Four of these carry the two main joints of a robot's thumb, which turn slowly through 90° and 50° on hardened 2.99 mm shafts. All sit in 5.00 mm holes in an aluminium carrier. One pair enters a 7 mm thick arm from both sides, and the arm turns in a fork 8 mm wide; the other pair sits in the ends of a hub 23.6 mm long, between bracket arms 24.7 mm apart. They must also keep the aluminium faces from rubbing, and leave 0.2 to 0.3 mm of end float. The worst load on one is about 230 N across the shaft. The joints are greased once, at assembly, and 800 are needed a year.

Slow turning under load on a hard shaft suits a plain bearing, and phosphor bronze runs well there with little grease. The flange doubles as the thrust washer, which saves a loose part.

Two flanges must fill the gaps but for the float. At 0.4 mm each they leave 8 − 7 − 0.8 = 0.2 mm in the fork and 0.3 mm at the hub. The sleeve is 3.2 mm long, so two fit into the 7 mm arm without meeting. On about 3.3 mm of bore, 230 N gives 23 MPa.

The seat is 5.03 mm for a press fit. Pressing closes the bore by about 0.02 mm, so I make it 3.05 mm, to end with 0.04 mm of play. Bore, seat and flange are turned in one chucking, so they run true.

The flange is 7 mm across, with a 0.3 mm chamfer that leads the fork over it.

The model, in build123d:

```python
"""Thumb bush."""

from build123d import *

BUSH_PRESS = 0.03
LEAD_IN = 0.3
THUMB_BUSH_D, THUMB_BUSH_L, THUMB_BUSH_BORE, THUMB_FLANGE_D, THUMB_FLANGE_T = 5, 3.2, 3.05, 7, 0.4  # pressing closes the bore by 0.02


def turned(*points):
    """A profile of (radius, z) revolved about z."""
    return Solid.revolve(Plane.XZ * Face(Wire.make_polygon(points)), 360, Axis.Z)


def bush_profile(seat, length, flange_d, flange_t):
    """The outside of a flanged bush as (radius, z), from the flange to the lead-in."""
    r = (seat + BUSH_PRESS) / 2
    return [(flange_d / 2, flange_t), (flange_d / 2, 0), (r, 0), (r, LEAD_IN - length), (seat / 2 - 0.1, -length)]


THUMB_BUSH_PROFILE = bush_profile(THUMB_BUSH_D, THUMB_BUSH_L, THUMB_FLANGE_D, THUMB_FLANGE_T)

with BuildPart() as bush:  # its flange takes the thrust, and leads the fork on
    add(turned((THUMB_BUSH_BORE / 2, THUMB_FLANGE_T), *THUMB_BUSH_PROFILE, (THUMB_BUSH_BORE / 2, -THUMB_BUSH_L)))
    chamfer(bush.faces().sort_by(Axis.Z)[-1].edges(), LEAD_IN)

result = bush.part
```
